Please design the fixed ring in which our camera rolls.

Datum: roll axis, x right as seen from the front, y up, z forward. It holds a four-point bearing, 139.7 x 152.4 x 6.35, whose front ends at z = 6.2. A flat 2 mm ring clamps it from the front.

Side brackets, 40.1 mm high inside, take the ring from x = ±103 outward. They bear at z = 6, with M4 threads at (±108, ±14) and (±124, 0).

A motor 32 mm across passes through, 103.75 mm from the axis at -42 degrees. Its plate sits at z = 6, with M3 screws 23 mm to either side, square to the radius. An encoder reader bolts on behind at -12 degrees, 86.3 mm out, M3 at ±10 mm.

Rods of 15 mm turn with the camera from (±50, 79). Stop them just past 45 degrees.

Loads: 4 N m and 7 kg. Ten a year.

Everything bolts to one plate, 14 mm thick, from z = -8 to 6. It is milled from 6061, because bearing, motor and brackets must keep their positions to each other.

The bearing's seat is 6.15 mm deep, so the bearing stands 0.2 mm proud and the clamping ring presses on it, not on the plate. Behind it, a 149 mm bore leaves a narrow shoulder under the outer race only. The rim is 83 mm in radius, wide enough for eight M3 screws outside the seat.

Ears 40 mm high reach out to x = ±130 and fit inside the brackets. Next to the rim their upper edge drops to y = 6. That makes a ledge at x = ±92 for a 3 mm rubber pad, which the rod meets at about 47 degrees of roll.

A lobe carries the motor, with a 35 mm hole that lets it shift to tension its belt. Outline, seat and most holes are cut from the front in one setting. Only the reader's threads come from behind.

The part in CadQuery (millimetres):

```python
"""Roll ring."""

from math import asin, cos, dist, pi, radians, sin, tan
import cadquery as cq

PITCH = {2.5: 0.45, 3: 0.5, 4: 0.7, 5: 0.8, 6: 1}
CLEAR = {2.5: 2.9, 3: 3.4, 4: 4.5, 5: 5.5, 6: 6.6}
LEAD_IN = 0.4
ROLL_BEARING = (139.7, 152.4, 6.35)
SEAT_FIT = 0.08  # slid in and clamped: F8
MOTOR_PLATE_SCREW = 23
MOTOR_HOLE = 35
BELT_PITCH = 3
PULLEY_TEETH = 24
ROLL_TEETH = 168
ROLL_BELT_TEETH = 181
ROLL_MOTOR_ANGLE = -42
READER_SCREW = (10, 10)
READER_GAP = 0.3
ROLL_ENCODER = (140, 152)
BRACKET_START = 103
EAR_END = 130
EAR_H = 40
EAR_SCREWS = [(108, -14), (108, 14), (124, 0)]
EAR_HOLES = [(119, -13), (119, 13), (112, 0)]
EAR_HOLE_D = 10
ROLL_RING_R, ROLL_FRONT, ROLL_BACK, RETAINER_SCREW_R, ROLL_STOP = 83, 6, -8, 79.6, (92, 6)
ROLL_READER_ANGLE = -12
ROLL_TIE = (90, -39)
INNER_CORNERS = [(82.8, 6), (103, 6), (-82.8, 6), (-103, 6), (-80.6, -20), (96, -20), (96, -46.1), (37.4, -74.1)]


def polar(r, angle):
    return r * cos(radians(angle)), r * sin(radians(angle))


def circle_of(r, count, start=0):
    return [polar(r, start + 360 * k / count) for k in range(count)]


def both_sides(points):
    return [(side * x, y) for side in (1, -1) for x, y in points]


def tapped_holes(plane, points, d, depth, point=140):
    """Blind tapped holes, with the tap drill's run-out and point, that go down from a plane."""
    drill_r = (d - PITCH[d]) / 2
    drill_depth = depth + 3 * PITCH[d]
    hole = (
        cq.Workplane("XZ")
        .polyline([
            (0, 0),
            (d / 2, 0),
            (d / 2, -depth),
            (drill_r, -depth),
            (drill_r, -drill_depth),
            (0, -drill_depth - drill_r / tan(radians(point / 2))),
        ])
        .close()
        .revolve(360, (0, 0), (0, 1))
        .val()
    )
    return cq.Workplane(plane).pushPoints(points).eachpoint(lambda loc: hole.moved(loc), True)


def pitch_r(teeth):
    return teeth * BELT_PITCH / (2 * pi)


def centres(teeth, belt_teeth):
    """The distance at which a stock belt is taut on a wheel and the motor's pulley."""
    big, small, c = pitch_r(teeth), pitch_r(PULLEY_TEETH), belt_teeth
    for _ in range(20):
        a = asin((big - small) / c)
        c -= (2 * c * cos(a) + big * (pi + 2 * a) + small * (pi - 2 * a) - belt_teeth * BELT_PITCH) / (2 * cos(a))
    return c


def motor_feet(at, turn):
    return [(at[0] + x, at[1] + y) for x, y in circle_of(MOTOR_PLATE_SCREW, 2, turn)]


def reader_feet(encoder, angle):
    x, y = polar(encoder[1] / 2 + READER_GAP + READER_SCREW[0], angle)
    return [(x + u, y + v) for u, v in circle_of(READER_SCREW[1], 2, angle + 90)]


ROLL_MOTOR_R = centres(ROLL_TEETH, ROLL_BELT_TEETH)
ROLL_MOTOR = polar(ROLL_MOTOR_R, ROLL_MOTOR_ANGLE)
ROLL_T = ROLL_FRONT - ROLL_BACK
ROLL_NIP = 0.2  # the bearing stands proud of its seat, so that the retainer clamps it
SEAT_D = ROLL_BEARING[1] + SEAT_FIT

face = cq.Workplane("XY", origin=(0, 0, ROLL_BACK))
bar = (
    face.center(0, (ROLL_STOP[1] - EAR_H / 2) / 2)
    .rect(2 * BRACKET_START + 10, EAR_H / 2 + ROLL_STOP[1])
    .extrude(ROLL_T)
)
ears = (
    face.pushPoints(both_sides([((EAR_END + BRACKET_START) / 2, 0)]))
    .rect(EAR_END - BRACKET_START, EAR_H)
    .extrude(ROLL_T)
    .edges("|Z")
    .fillet(2)
)
# the motor's lobe
lobe = (
    face.transformed(rotate=(0, 0, ROLL_MOTOR_ANGLE))
    .center(ROLL_MOTOR_R - 16, 0)
    .rect(76, 60)
    .extrude(ROLL_T)
    .edges("|Z")
    .fillet(12)
)
web = (
    face.polyline([(60, -10), (60, -50), (BRACKET_START - 7, -50), (BRACKET_START - 7, -10)])
    .close()
    .extrude(ROLL_T)
)

part = (
    face.circle(ROLL_RING_R)
    .extrude(ROLL_T)
    .union(bar)
    .union(ears)
    .union(lobe)
    .union(web)
    .edges("|Z")
    .filter(lambda e: any(dist((e.Center().x, e.Center().y), p) < 1 for p in INNER_CORNERS))
    .fillet(4.2)
)

# the bearing's seat, with its lead-in
part = (
    part.faces(">Z")
    .workplane(origin=(0, 0, ROLL_FRONT))
    .cboreHole(ROLL_BEARING[1] - 2 * 1.7, SEAT_D, ROLL_BEARING[2] - ROLL_NIP)
    .faces(">Z")
    .edges(cq.selectors.RadiusNthSelector(-2))
    .chamfer(LEAD_IN - SEAT_FIT / 2)
)

part = (
    part.faces(">Z")
    .workplane(origin=(0, 0, ROLL_FRONT))
    .pushPoints([ROLL_MOTOR])
    .hole(MOTOR_HOLE)
    .faces(">Z")
    .workplane(origin=(0, 0, ROLL_FRONT))
    .pushPoints([*both_sides(EAR_SCREWS), ROLL_TIE])
    .hole(CLEAR[4])
    .faces(">Z")
    .workplane(origin=(0, 0, ROLL_FRONT))
    .pushPoints([*both_sides(EAR_HOLES), (-ROLL_STOP[0], -7)])
    .hole(EAR_HOLE_D)
)

front = cq.Plane((0, 0, ROLL_FRONT), (1, 0, 0), (0, 0, 1))
back = cq.Plane((0, 0, ROLL_BACK), (1, 0, 0), (0, 0, -1))
retainer_screws = tapped_holes(front, circle_of(RETAINER_SCREW_R, 8, 22.5), 3, 6)
motor_screws = tapped_holes(front, motor_feet(ROLL_MOTOR, ROLL_MOTOR_ANGLE + 90), 3, 7)
reader_screws = tapped_holes(back, [(x, -y) for x, y in reader_feet(ROLL_ENCODER, ROLL_READER_ANGLE)], 3, 7)

result = part.cut(retainer_screws).cut(motor_screws).cut(reader_screws)
```
